A robot vacuum's bristle roller, 39.6 mm across with a 153 mm core, needs a cover that keeps rugs and cables out and comes off by hand. From the middle of its axis, x runs toward the drive, y forward. The floor leaves room from x = −90.9 to 101.9 and y = −40.4 to 24.4, plus a finger well to y = 31 between x = −11.5 and 22.5. The housing offers latching edges 1.5 mm above the axis: x = −41 and 52 at y = 23.3, x = −79.5 and 78.8 at y = −20.1. Its rim lies 8.3 mm below the axis, and its end walls have their inner faces at x = −87.9 and 82.5. A rubber scraper and its clamp strip screw on 13.5 mm below the axis, at x = −75.5, −22.5, 34.5 and 73.5, y = −25. The bristles have 4.4 mm gaps at x = −23.5 and 34.5. A 16 mm square bearing cap at x = −84 must stay seated. The ground is 18.7 mm below; a sill may press with 30 N along the length. 100,000 yearly.

Owners open this cover often, so no screws or loose clips hold it. Four catches are moulded onto an ABS frame, two in front and two behind. Their barbs have 40° backs, so a pull on the tab over the finger well frees them.

The frame is 2.2 mm thick and passes 0.3 mm under the bearing cap, which keeps the cap in its seat. Round the mouth it rises toward the ground in a hump with a sloped front, which helps it ride over rug edges.

Two crossbars, about 2.8 mm wide, run through the gaps in the bristles and keep rugs and cables out. They stand 0.6 mm nearer the ground than the mouth's ends, so the two bars take the sill's 30 N alone: 15 N on a 28 mm span, 1.8 mm thick, is about 35 MPa with built-in ends, and bends a bar by 0.55 mm. If the ends gave freely, the sill would reach the mouth's ends after 0.6 mm, with about 19 MPa in the bars. 35 MPa leaves little below ABS's yield of about 40 MPa, so the mouth's ends must come 0.6 mm nearer the ground before the mould is cut; then they bear too.

Four small posts, 1 mm high, stand at the scraper's screws. The clamp strip lands on them, so the rubber is always squeezed by the same amount. Windows behind the rear catches let the mould reach their barbs, and the scraper and its clamp strip cover them.

The part in FreeCAD (millimetres):

```python
"""Roller guard, drawn upside down: z points to the ground. The middle of the roller's axis is at (2.5, -25, 77.5)."""

import math
import FreeCAD as App
import Part
from FreeCAD import Vector

UNDER = 88  # the robot's underside
WALL = 2.2
THIN = 2
INNER = UNDER - WALL
DRAFT = 0.6
SHUT = 3  # the lean of an edge along which the mould's halves shut on each other, degrees
SHUT_SLANT = math.tan(math.radians(SHUT))
PILOT_S = 1.8
ROLLER_Y = -25
ROLLER_Z = 77.5
CHAMBER_R = 20.2
GUARD_X, GUARD_Y, MOUTH_X, MOUTH_Y = (-88, 104), (-65, -2), (-78, 82), (-39.5, -12.5)
CROSSBARS, CATCHES = (-21, 37), (-38.5, 54.5)
REAR_CATCHES, REAR_CATCH_Y, KEEPER_Z, BARB_Z = (-77, 81.3), -44.8, 76, 74.85
STRIP_X = (-81.5, 85.5)
SEAT_Z = 91
STRIP_SCREWS = [(x, -50) for x in (-73, -20, 37, 76)]
SIDES = (-1, 1)


def outline(corners):
    """A closed wire through (point, radius) corners; a radius of 0 leaves the corner sharp."""
    ends, edges = [], []
    for i, (p, r) in enumerate(corners):
        if not r:
            ends.append((p, p))
            continue
        a = (corners[i - 1][0] - p).normalize()
        b = (corners[(i + 1) % len(corners)][0] - p).normalize()
        half = a.getAngle(b) / 2
        start, end = p + a * (r / math.tan(half)), p + b * (r / math.tan(half))
        middle = p + (a + b).normalize() * (r / math.sin(half) - r)
        ends.append((start, end))
        edges.append((i, Part.Arc(start, middle, end).toShape()))
    arcs, ordered = dict(edges), []
    for i, (start, end) in enumerate(ends):
        if i in arcs:
            ordered.append(arcs[i])
        ordered.append(Part.LineSegment(end, ends[(i + 1) % len(ends)][0]).toShape())
    return Part.Wire(ordered)


def rect(x0, x1, y0, y1, z, r=0):
    return outline([(Vector(x, y, z), r) for x, y in ((x0, y0), (x1, y0), (x1, y1), (x0, y1))])


def prism(x0, x1, y0, y1, z0, z1, r=0, taper=DRAFT):
    """A rectangle extruded from z0 to z1, narrowing by the draft as it goes; r rounds its corners."""
    base = rect(x0, x1, y0, y1, z0, r)
    if not taper:
        return Part.Face(base).extrude(Vector(0, 0, z1 - z0))
    d = abs(z1 - z0) * math.tan(math.radians(taper))
    far = rect(x0 + d, x1 - d, y0 + d, y1 - d, z1, r - d if r else 0)
    return Part.makeLoft([base, far], True, True)


def tiles(w, h, z0, z1, *centres):
    return [Part.makeBox(w, h, z1 - z0, Vector(x - w / 2, y - h / 2, z0)) for x, y in centres]


def along_x(points, x0, x1):
    """A polygon in (y, z), extruded from x0 to x1; a third number in a point rounds that corner."""
    wire = outline([(Vector(x0, p[0], p[1]), p[2] if len(p) > 2 else 0) for p in points])
    return Part.Face(wire).extrude(Vector(x1 - x0, 0, 0))


def mouth_openings():
    edges = [MOUTH_X[0] - 1.3, *CROSSBARS, MOUTH_X[1] + 1.3]
    return [prism(a + 1.3, b - 1.3, MOUTH_Y[0] - 1.6, MOUTH_Y[1], INNER - 1, 97, 1) for a, b in zip(edges, edges[1:])]


BARB = 1.25
FRONT_CLIPS, REAR_CLIPS = [(x, GUARD_Y[1], 1, 9.4) for x in CATCHES], [(x, REAR_CATCH_Y, -1, 6.6) for x in REAR_CATCHES]  # x, face, way, width at the root


def catch_taper(x, y, way, width):
    """A catch narrows toward its tip, and so does the steel that reaches down to its barb."""
    top = SEAT_Z + 1
    half, out = width / 2 + (top - INNER - 0.5) * SHUT_SLANT, BARB + 0.1 + (top - BARB_Z) * SHUT_SLANT
    middle = y - way * 5
    return prism(x - half, x + half, middle - out - 5, middle + out + 5, top, 70, taper=SHUT)


def barb_windows():
    """The mould reaches the rear catches' barbs through these; the scraper and its clamp strip cover them."""
    behind = prism(*GUARD_X, GUARD_Y[0], REAR_CATCH_Y - 0.02, SEAT_Z + 1, INNER - 0.5)
    return [catch_taper(*clip).common(behind) for clip in REAR_CLIPS]


(x0, x1), (y0, y1), (m0, m1) = GUARD_X, GUARD_Y, MOUTH_Y

plate = prism(x0, x1, y0, y1, INNER, UNDER, 4, 0)
tab = prism(-6, 22, y1 - 1, y1 + 4, INNER, UNDER, 1, 0)
guard = plate.fuse(tab).removeSplitter()

hump = along_x([(-53, UNDER - 1), (-52.8, SEAT_Z), (m0 + 0.6, SEAT_Z), (m0 + 5, 94.4), (m1 + 1.5, 94.4, 2), (-4.6, UNDER), (-4.6, UNDER - 1)], STRIP_X[0] - 2, STRIP_X[1] + 2)
hump = hump.common(prism(STRIP_X[0] - 0.5, STRIP_X[1] + 0.5, -70, 10, UNDER - 1, 96, taper=6))
guard = guard.fuse(hump).removeSplitter()

chamber = Part.makeCylinder(CHAMBER_R, MOUTH_X[1] - MOUTH_X[0] - 0.4, Vector(MOUTH_X[0] + 0.2, ROLLER_Y, ROLLER_Z), Vector(1, 0, 0))
guard = guard.cut(chamber)

bars = [(m0 - 2.5, SEAT_Z - 1.6), (m0 - 2.5, SEAT_Z), (m0 + 0.6, SEAT_Z), (m0 + 6, 95, 8), (m1 - 3, 95, 8), (m1 + 1, 94.3), (m1 + 1, 92.4), (m1 - 3, 93.2, 6), (m0 + 6.6, 93.2, 6), (m0 + 1.5, SEAT_Z - 1.6)]
guard = guard.multiFuse([along_x(bars, x - 1.6, x + 1.6) for x in CROSSBARS]).removeSplitter()
guard = guard.cut(mouth_openings())

depth = SEAT_Z - THIN - INNER
pocket = prism(MOUTH_X[0] - 1, MOUTH_X[1] + 1, -51, -45, INNER, SEAT_Z - THIN, 1, 1)
posts = [Part.makeCone(5.2 / 2, 5.2 / 2 + depth * math.tan(math.radians(1)), depth, Vector(x, y, INNER)) for x, y in STRIP_SCREWS]
guard = guard.cut(pocket.cut(posts))

# the strip is screwed down onto these
seats = [Part.makeCylinder(4.4 / 2, 1, Vector(x, y, SEAT_Z)) for x, y in STRIP_SCREWS]
guard = guard.multiFuse(seats).removeSplitter()
depth = SEAT_Z + 1 - INNER
pilots = [Part.makeCone(PILOT_S / 2, PILOT_S / 2 - depth * math.tan(math.radians(DRAFT)), depth, Vector(x, y, SEAT_Z + 1), Vector(0, 0, -1)) for x, y in STRIP_SCREWS]
guard = guard.cut(pilots)

# two catches in front and two behind hook into the housing; their 40 degree backs let go at about 30 N on the tab
guard = guard.cut(tiles(1.2, 4.4, INNER, UNDER + 2.8, *[(x + s * 5.4, y1 - 1.8) for x in CATCHES for s in SIDES]))
guard = guard.cut(tiles(12, 4.4, UNDER - 0.7, UNDER + 2.8, *[(x, y1 - 1.8) for x in CATCHES]))
guard = guard.cut(barb_windows())
catch = [(-1.45, INNER + 0.5), (0.02, INNER + 0.5), (0.14, KEEPER_Z + 0.15), (BARB, BARB_Z), (BARB, BARB_Z - 0.45), (-0.2, 72.3), (-1.25, 72.3)]
catches = []
for x, y, way, width in FRONT_CLIPS + REAR_CLIPS:
    body = along_x([(y + way * out, z) for out, z in catch], x - 5, x + 5)
    catches.append(body.common(catch_taper(x, y, way, width)))
guard = guard.multiFuse(catches).removeSplitter()

# locate it between the housing's ends
guard = guard.multiFuse(tiles(1.4, 7, INNER - 3, INNER, (-84.5, -11), (84.1, -11)))

result = guard.removeSplitter()
Part.show(result)
```
